Dirt that a vacuum robot's roller flings backward must not escape under the rear edge of its suction mouth, so a barrier is wanted there, 200,000 a year. The mouth is 150 mm long, and behind it the guard's flat sole, 5.2 mm above the floor, offers a strip 5.4 mm wide and about 160 mm long to fix it to. It meets grit, damp and the odd tile edge, and must neither scratch the floor nor brake the robot.

The section is the same from end to end, so the lip is extruded in EPDM and cut to length; no mould is needed. EPDM stays soft and stands water and floor cleaner.

The profile is an L. Its foot is 5 mm wide and 1 mm thick, which fits the strip and gives a good width for glue. The blade hangs at the mouth's edge, with its flat face toward the roller, so that dirt striking it is turned up into the mouth.

The blade ends 0.3 mm above the floor. That closes nearly the whole 5.2 mm gap but hardly drags on a smooth floor. It thins from 1.2 mm at the foot to 0.8 mm at the tip, so it folds back over a tile edge and recovers. At 152.2 mm it covers the mouth with about 1 mm to spare at each end.

The part in FreeCAD (millimetres):

```python
"""Guard lip. It closes the gap to the floor behind the roller and turns the dirt up."""

import FreeCAD as App
import Part
from FreeCAD import Vector

ROLLER_X = (-82.2, 70)
GUARD_LOW = 5.2
LIP_LOW = 0.3

LIP_SECTION = [(0, LIP_LOW), (0.8, LIP_LOW), (1.2, GUARD_LOW - 1), (5, GUARD_LOW - 1), (5, GUARD_LOW), (0, GUARD_LOW)]
LIP_LENGTH = ROLLER_X[1] - ROLLER_X[0]

# section in (y, z), length along x
points = [Vector(0, y, z) for y, z in LIP_SECTION]
section = Part.Face(Part.makePolygon(points + points[:1]))
lip = section.extrude(Vector(LIP_LENGTH, 0, 0))

result = lip
Part.show(result)
```
